- Locks a folding drone arm in its spread position. A gloved hand turns it, without tools, before and after each day's flying.
- Datum: the frame corner on the arm's axis, x outward.
- On the arm: an M60 x 3 outside thread from x = 74 to 118, with an O-ring, 56 x 2.5, in a groove from x = 70.5 to 74 and a plain 60 mm land from 68.5 to 70.5. The ring runs in the locked sleeve's bore, brakes it and keeps spray out of the thread. A lug face stands at x = 46.
- On the frame: a half-round horn, present on one side only. It is 63 mm across at x = 48, tapers by 5° a side, by 15° over its last 3.5 mm, and ends at x = 66. On the same side a proximity switch faces the sleeve's rim from x = 48; its slots let it be set back by 4 mm.
- Locked, no play may remain between horn and arm, also after wear. Unlocked, the sleeve must stay on the arm and clear the horn.
- Load: 343 N of lift at x = 660.
- Dust, fertiliser and pesticide; it must not seize.
- 4,800 pieces a year.

A wedge is what removes play, so the sleeve's mouth is a 5° cone that matches the horn, drawn on by its thread. Home, its rim stands at x = 50. That leaves 4 mm to the lug, which wear can use up before the wedge stops working. The switch stands only 2 mm from the rim, so it must be set back as the sleeve moves in with wear; otherwise the rim strikes it and the wedge no longer draws tight. Seven turns, 21 mm, bring the rim to x = 71, clear of the horn.

The horn pushes from one side only and would tilt the sleeve within its thread's play. So behind the cone I leave a plain throat of 60.14 mm, which runs on the arm's 60 mm land with 0.07 mm a side. A 15° lead-in at the mouth pulls in an arm that stands slightly short.

It is die-cast in A380, 73 mm across and 68 long. Ten flutes for the glove come with the casting and run out toward the mouth, so the die can draw. Cone, throat and thread are then cut on the lathe. Aluminium on aluminium galls, so the finished piece gets a baked PTFE coat, thread included.

The part in CadQuery (millimetres):

```python
"""Lock sleeve."""

import math
import cadquery as cq

HORN_D = 63
HORN_START = 48
HORN_TAPER = 5
LEAD_IN, LEAD_IN_ANGLE = 3.5, 15  # on horn and sleeve: they draw in an arm that is 3 degrees short
LOCK_THREAD = 60
LOCK_PITCH = 3
LOCK_TAKE_UP, LOCK_PLAY = 4, 0.07  # free travel for play and wear before the sleeve's rim meets the lug; its throat runs on the arm's land, so that the wedge can't tilt it
LOCK_GROOVE = (70.5, 74)
SLEEVE_D, SLEEVE_START, SLEEVE_END, SLEEVE_FLUTES = 73, 50, 118, 10


def tan(degrees):
    return math.tan(math.radians(degrees))


def spin(corners):
    """Revolves corners (radius, height) about the x axis."""
    return cq.Workplane("XY").polyline([(x, r) for r, x in corners]).close().revolve(360, (0, 0, 0), (1, 0, 0))


def cone(x, play=0):
    """A point of the lock's cone."""
    return HORN_D / 2 - (x - HORN_START) * tan(HORN_TAPER) + play, x


THREAD_START = LOCK_GROOVE[1]
SLEEVE_CROWN, SLEEVE_STEP, SLEEVE_THREAD_END = SLEEVE_END - 20, THREAD_START + LOCK_TAKE_UP + LOCK_PITCH, SLEEVE_END - 8
SLEEVE_MOUTH, SLEEVE_THROAT = cone(SLEEVE_START + LEAD_IN), cone(HORN_START + ((HORN_D - LOCK_THREAD) / 2 - LOCK_PLAY) / tan(HORN_TAPER))
SLEEVE_BORE = [(SLEEVE_MOUTH[0] + LEAD_IN * tan(LEAD_IN_ANGLE), SLEEVE_START), SLEEVE_MOUTH, SLEEVE_THROAT, (SLEEVE_THROAT[0], SLEEVE_STEP), (LOCK_THREAD / 2, SLEEVE_STEP), (LOCK_THREAD / 2, SLEEVE_THREAD_END)]


def sleeve_body():
    """Along x. The flutes run out toward the mouth."""
    r, crown = SLEEVE_D / 2, SLEEVE_CROWN
    runout = [(LOCK_THREAD / 2 + 0.6, SLEEVE_END), (LOCK_THREAD / 2 + 0.4, SLEEVE_THREAD_END)]
    sleeve = spin([(r - 2.2, SLEEVE_START), (r - 0.6, SLEEVE_START + 5), (r, crown), (r - 0.3, crown + 8), (r - 3.2, SLEEVE_END), *runout, *reversed(SLEEVE_BORE)])
    flute = spin([(0, SLEEVE_START - 1), (8.8, SLEEVE_START - 1), (8.2, crown - 14), (5.5, crown - 3), (0, crown - 3)]).translate((0, r + 6.6, 0))
    for k in range(SLEEVE_FLUTES):
        sleeve = sleeve.cut(flute.rotate((0, 0, 0), (1, 0, 0), 18 + 360 * k / SLEEVE_FLUTES))
    return sleeve


result = sleeve_body()
```
